This lid closes the motor side of a robot's forearm against oily dust and touch. Its flat seat has six M4 threads, at 9, 81 and 157 mm from the collar at the forearm's rear end, and ±43, ±51 and ±49 mm from the middle. The seat ends about 177 mm from the collar, and the lid's edge must follow the forearm's outline. Near the collar, a round bearing housing of 92 mm diameter rises through the seat; its axis runs lengthwise, 35 mm below the seat. The ends of two motors stand 7.5 mm above the seat at 101 mm and 17 mm above it at 146 mm, with loose wires beside them. The neighbouring link turns past the collar, so nothing may reach beyond it. The material must resist fire. There is one per robot, and 1,500 robots a year.

The lid has to step over a round housing, clear two motors and leave room for wires. That shape is cheap only when moulded, and 1,500 a year carry the tool. The material is ABS V0, for its fire rating and toughness.

The wall is 2.5 mm and the shell is 30 mm deep at most. Inside, 27.5 mm remain, so the taller motor has up to 10.5 mm above it for wires.

At the rear, a flat end wall stops 0.3 mm short of the collar. An arch of 94 mm diameter is cut into it, which clears the housing by 1 mm all round. The corner inside this wall has a 2.5 mm radius. At the front the shell runs down to the seat in a smooth slope.

Screw heads sink into wells 9.2 mm wide, over 3 mm of plastic. The wells taper by 1° for release.

CAD program (FreeCAD, mm):

```python
"""Motor cover. z = 0 is the seat, and the lid rises toward +z. x runs along the forearm: the collar's face is at x = -100, and the lid lies on its -x side."""

import math
import FreeCAD as App
import Part
from FreeCAD import Vector

FOREARM_L = 400
CLEAR = {2.5: 2.9, 3: 3.4, 4: 4.5, 5: 5.5, 8: 9, 12: 13.5}
COVER_WALL = 2.5
DRAFT = 1.5
COVER_SEAT, COVER_NOTCH = 3, 9.2  # plastic under a cover screw, and the recess round its head
COVER_FILLET = COVER_WALL / 2  # inside a cover: round its bosses


def polar(radius, angle):
    return radius * math.cos(math.radians(angle)), radius * math.sin(math.radians(angle))


X, Z = Vector(1, 0, 0), Vector(0, 0, 1)
ELBOW_FRONT = -95.5
FOREARM_ROWS = [
    (-93, -60, 60, 60, 0, 2, 2), (-115, -60, 62, 60, 0, 2.15, 2.2), (-140, -61, 71, 60, 0, 2.6, 2.8), (-165, -63, 83, 60, 0, 3.2, 3.8), (-190, -64, 92, 60, 0, 3.7, 5),
    (-215, -65, 95, 60, 0, 4, 6), (-250, -65, 95, 59, 4, 4, 6), (-263, -61, 95, 59, 8, 4, 6), (-270, -50, 95, 59, 14, 4.2, 6), (-290, 0, 95, 58, 37, 5, 5.5),
    (-306, 39, 95, 58, 56, 6, 4.8), (-317, 53, 95, 57, 65, 6.5, 4.3), (-332, 57, 95, 57, 68, 7, 4), (-365, 57, 95, 56.5, 68, 7, 4)]
NOSE_R = 56
FOREARM_REAR, FOREARM_COLLAR, FOREARM_BARREL_R = -97, 3, 46
MOTOR_SEAM = App.Placement(Vector(0, -35, 0), App.Rotation(X, 90))
MOTOR_COVER_SCREWS = [(x, s * y, s * way) for s in (-1, 1) for x, y, way in ((-109, 43, 90), (-181, 51, 90), (-257, 49, 110))]


def eased(rows, count=28):
    """Rows at even steps, on curves that pass through the given ones and never overshoot them."""
    steps = [max(abs(v - u) for u, v in zip(a, b)) for a, b in zip(rows, rows[1:])]
    rates = [[(v - u) / h for u, v in zip(a, b)] for a, b, h in zip(rows, rows[1:], steps)]
    slopes = [rates[0], *([2 * p * q / (p + q) if p * q > 0 else 0 for p, q in zip(a, b)] for a, b in zip(rates, rates[1:])), rates[-1]]
    out = []
    for i in range(count):
        s, k = i * sum(steps) / (count - 1), 0
        while k < len(steps) - 1 and s > steps[k]:
            s, k = s - steps[k], k + 1
        t, h = s / steps[k], steps[k]
        out.append([(1 + 2 * t) * (1 - t) ** 2 * a + t * (1 - t) ** 2 * h * p + t * t * (3 - 2 * t) * b + t * t * (t - 1) * h * q
                    for a, b, p, q in zip(rows[k], rows[k + 1], slopes[k], slopes[k + 1])])
    return out


def quarter(end, ridge, height, fullness):
    """Control points of a quarter section, from the parting up to the ridge. Fullness 2 is an ellipse, 8 nearly square."""
    t = (2 ** (-1 / fullness) - 0.707) / 0.23
    handle, corner = 0.39 + 0.61 * t, 0.792 + 0.208 * t
    lean = min(math.tan(math.radians(DRAFT)) * abs(height) / (end - ridge).Length, 0.3) * min(abs(t) * 4, 1)
    return [ridge + (end - ridge) * (u * (1 - lean * v)) + Z * (height * v) for u, v in ((1, 0), (1, handle), (corner, corner), (handle, 1), (0, 1))]


def bezier(points):
    curve = Part.BezierCurve()
    curve.setPoles(points)
    return curve.toShape()


def sculpted(rows, count=28):
    """A smooth body through sections that stand on the XY plane. A row: both ends, depth, height, place of the ridge, fullness below and above."""
    wires = []
    for ax, ay, bx, by, low, high, share, a_low, b_low, a_high, b_high in eased(rows, count):
        a, b = Vector(ax, ay, 0), Vector(bx, by, 0)
        ridge = a + (b - a) * share
        arcs = quarter(a, ridge, high, a_high), quarter(b, ridge, high, b_high)[::-1], quarter(b, ridge, -low, b_low), quarter(a, ridge, -low, a_low)[::-1]
        wires.append(Part.Wire([bezier(points) for points in arcs]))
    return Part.makeLoft(wires, True, False, False, 8)


def inset(rows, wall):
    """The rows of the room inside a sculpted body."""
    out = []
    for k, row in enumerate(rows):
        before, after = rows[max(k - 1, 0)], rows[min(k + 1, len(rows) - 1)]
        ways = [Vector(*after[i:i + 2], 0) - Vector(*before[i:i + 2], 0) for i in (0, 2)]
        a, b = Vector(*row[:2], 0), Vector(*row[2:4], 0)
        side = math.copysign(1, (ways[0] + ways[1]).cross(b - a).z)
        for way in ways:
            way.normalize()
        a = a + Z.cross(ways[0]) * (side * wall)
        b = b - Z.cross(ways[1]) * (side * wall)
        out.append((a.x, a.y, b.x, b.y, row[4] - wall, row[5] - wall, *row[6:]))
    return out


def offset(at, distance):
    """The plane moved along its normal."""
    return at * App.Placement(Vector(0, 0, distance), App.Rotation())


def trim(shape, at, below=False):
    """Cuts away all that lies on one side of a plane."""
    box = Part.makeBox(2000, 2000, 1000, Vector(-1000, -1000, -1000 if below else 0))
    return shape.cut(box.transformed(at.toMatrix()))


def middle(edge):
    return edge.valueAt((edge.FirstParameter + edge.LastParameter) / 2)


def forearm_form(wall=0):
    rows = inset([(x, y0, x, y1, h, h, (ridge - y0) / (y1 - y0), n0, n1, n0, n1) for x, y0, y1, h, ridge, n0, n1 in FOREARM_ROWS], wall)
    last = rows[-1]
    for angle in (0, 15, 30, 45, 60, 72, 84):  # the forearm's front end is rounded about the wrist's axis
        height, ahead = polar(NOSE_R - wall, angle)
        fall = (20 - wall) * math.sin(math.radians(angle)) ** 9
        rows.append((-FOREARM_L - ahead, last[1], -FOREARM_L - ahead, last[3] - fall, height, height, *last[6:]))
    return sculpted(rows, count=56)


def slot(length, r, z):
    """Outline of a slot that runs from the origin along +x."""
    return Part.Wire([
        Part.Arc(Vector(0, r, z), Vector(-r, 0, z), Vector(0, -r, z)).toShape(),
        Part.LineSegment(Vector(0, -r, z), Vector(length, -r, z)).toShape(),
        Part.Arc(Vector(length, -r, z), Vector(length + r, 0, z), Vector(length, r, z)).toShape(),
        Part.LineSegment(Vector(length, r, z), Vector(0, r, z)).toShape()])


def recesses(screws, grow, floor):
    """The drafted wells of the cover screws, each with a way open to its side."""
    wells = []
    r = COVER_NOTCH / 2 + grow
    for x, y, way in screws:
        well = Part.makeLoft([slot(20, r, floor), slot(20, r + 90 * math.tan(math.radians(1)), floor + 90)], True, True)
        wells.append(well.transformed(App.Placement(Vector(x, y, 0), App.Rotation(Z, way)).toMatrix()))
    return wells


def rim(shape, boss):
    """The edges above the seat where a boss meets the walls of the room."""
    own = Part.Compound(boss.Edges)
    edges = []
    for edge in shape.Edges:
        point = middle(edge)
        spot = Part.Vertex(point)
        if point.z > -0.9 and spot.distToShape(boss)[0] < 0.01 and spot.distToShape(own)[0] > 0.01:
            edges.append(edge)
    return edges


MOTOR_ARCH_D = 2 * FOREARM_BARREL_R + 2
MOTOR_COVER_END = FOREARM_REAR - FOREARM_COLLAR - 0.3


def walled(hollow, seam, wall, radius):
    """The room in a cover that ends at a flat wall, with the corner rounded."""
    room = trim(hollow, offset(seam, -2), below=True)
    room = trim(room, wall)
    to_seam, to_wall = seam.inverse(), wall.inverse()
    corner = [edge for edge in room.Edges
              if abs(to_wall.multVec(middle(edge)).z) < 0.01 and to_seam.multVec(middle(edge)).z > -1.9]
    return room.makeFillet(radius, corner)


end = App.Placement(Vector(MOTOR_COVER_END, MOTOR_SEAM.Base.y, 0), App.Rotation(Z, Vector(1, -0.03, 0)))
to_seat = MOTOR_SEAM.inverse().toMatrix()
seat = App.Placement()

skin = trim(forearm_form(), end)
hollow = walled(forearm_form(COVER_WALL), MOTOR_SEAM, offset(end, -COVER_WALL), COVER_WALL)
hollow = hollow.fuse(Part.makeCylinder(MOTOR_ARCH_D / 2, 9, Vector(ELBOW_FRONT - 12, 0, 0), X))  # arch over the bearing housing

outside = trim(skin.transformed(to_seat), seat, below=True)
outside = outside.cut(recesses(MOTOR_COVER_SCREWS, 0, COVER_SEAT))

inside = trim(hollow.transformed(to_seat), offset(seat, -1), below=True)
for boss in recesses(MOTOR_COVER_SCREWS, 2, -2):
    inside = inside.cut(boss)
    inside = inside.makeFillet(COVER_FILLET, rim(inside, boss))
holes = [Part.makeCylinder(CLEAR[4] / 2, COVER_SEAT + 1, Vector(x, y, -1)) for x, y, _ in MOTOR_COVER_SCREWS]

result = outside.cut([inside, *holes])
Part.show(result)
```
